Two free-running wheels carry a 160 g table robot. Each turns on a fixed steel journal, 4.46 mm in diameter, without lubricant. Measured from the tyre's middle plane, a leg arm ends 3.85 mm inboard, and a 5.6 mm screw head sits 4.65 mm outboard; the wheel must run between them and keep the arm in its place. The tyre is an O-ring, 45.7 mm inside with a 3.5 mm cord, and the rolling diameter is 54 mm. It must not creep off when the robot is pushed sideways. A 10 cm drop puts 70 N on the wheel. Twenty are needed a year.

Twenty wheels a year don't pay for a mould, and a dished wheel with lugs on both faces would take several milling set-ups. I print it in PA12 powder, which also runs dry on steel. The bore is reamed to 4.5 mm, with a small lead-in.

The rim is 47.1 mm in diameter and stretches the O-ring by 3%. Nine lugs on each face, staggered and 49 mm across, keep it from rolling off while it can still be worked over them.

The hub is 8.2 mm long, which leaves 0.15 mm of play at the arm and at the screw. It reaches to both sides of the tyre's plane, so the drop load falls within the bearing: 70/(4.5 x 7.9) = 2 MPa.

A 2 mm web runs from the hub's outer face down to the rim. Three curved windows lighten it and leave spokes 7.4 mm wide. Six small holes ring the hub.

CAD program (CadQuery, mm):

```python
"""Wheel. z points outward. Ten robots a year don't pay for a mould, so it is sintered."""

import cadquery as cq

SHEET = 2  # cast sheet, picked to within 0.1
BODY_W = 51  # the robot's body, between the two arms
TYRE_BORE = 47
TRACK = 72
RIM_D, RIM_W, RIM_IN_D = TYRE_BORE + 0.1, 5, 43
LUGS, LUG_D, LUG_W, LUG_T = 9, 49, 7, 0.9
HUB_FACE, HUB_DISC_D, WEB = 4.5, 24, 2
HUB_D, LOBE_D, LOBE_BACK = 9, 5.4, -1
SPOKES, SPOKE_W, WINDOW_D, WINDOW_CORNER = 3, 7.4, 39.4, 1.8
HOLE_CIRCLE_R, LARGE_HOLE, SMALL_HOLE = 7.2, 2.7, 2.1
PIVOT_D = 4.5
END_PLAY = 0.15
LEAD_IN = 0.3
SHIM_T = 0.5
ARM_IN = BODY_W / 2 + SHIM_T + END_PLAY + SHEET
ARM_OUT = ARM_IN + SHEET
HUB_BACK = ARM_OUT + SHEET + END_PLAY - TRACK / 2  # the wheel's hub keeps the arm on

face, back = RIM_W / 2, -RIM_W / 2
wheel = (  # dished web and rim
    cq.Workplane("XZ")
    .polyline([(0, HUB_FACE - WEB), (HUB_DISC_D / 2, HUB_FACE - WEB), (RIM_IN_D / 2, face - WEB), (RIM_IN_D / 2, back), (RIM_D / 2, back),
               (RIM_D / 2, face), (RIM_IN_D / 2, face), (HUB_DISC_D / 2, HUB_FACE), (0, HUB_FACE)])
    .close()
    .revolve(360, (0, 0, 0), (0, 1, 0))
)
hub = cq.Workplane("XY").workplane(offset=HUB_BACK).circle(HUB_D / 2).extrude(HUB_FACE - HUB_BACK)
lobes = (
    cq.Workplane("XY")
    .workplane(offset=LOBE_BACK)
    .polarArray(HOLE_CIRCLE_R / 2, 0, 360, SPOKES)
    .slot2D(HOLE_CIRCLE_R + LOBE_D, LOBE_D)
    .extrude(HUB_FACE - LOBE_BACK)
)
wheel = wheel.union(hub).union(lobes)

for z, start in ((face - LUG_T, 180 / LUGS), (back, 0)):  # staggered lugs keep the tyre on
    plane = cq.Workplane("XY").workplane(offset=z)
    ring = plane.circle(LUG_D / 2).circle((RIM_D + RIM_IN_D) / 4).extrude(LUG_T)
    lugs = plane.polarArray(RIM_D / 2, start, 360, LUGS).rect(LUG_D - RIM_IN_D, LUG_W).extrude(LUG_T)
    wheel = wheel.union(lugs.intersect(ring))

spokes = (
    cq.Workplane("XY")
    .polarArray(WINDOW_D / 2, 0, 360, SPOKES)
    .rect(WINDOW_D, SPOKE_W)
    .extrude(RIM_W, both=True)
)
windows = (
    cq.Workplane("XY")
    .circle(WINDOW_D / 2)
    .circle(HUB_DISC_D / 2)
    .extrude(RIM_W, both=True)
    .cut(spokes)
    .edges("|Z")
    .fillet(WINDOW_CORNER)
)

result = (
    wheel.cut(windows)
    .faces(">Z").workplane(origin=(0, 0, 0))
    .polarArray(HOLE_CIRCLE_R, 0, 360, SPOKES)
    .hole(LARGE_HOLE)
    .faces(">Z").workplane(origin=(0, 0, 0))
    .polarArray(HOLE_CIRCLE_R, 180 / SPOKES, 360, SPOKES)
    .hole(SMALL_HOLE)
    .faces("<Z").workplane(origin=(0, 0, 0))
    .cskHole(PIVOT_D, PIVOT_D + 2 * LEAD_IN, 90)  # reamed
)
```
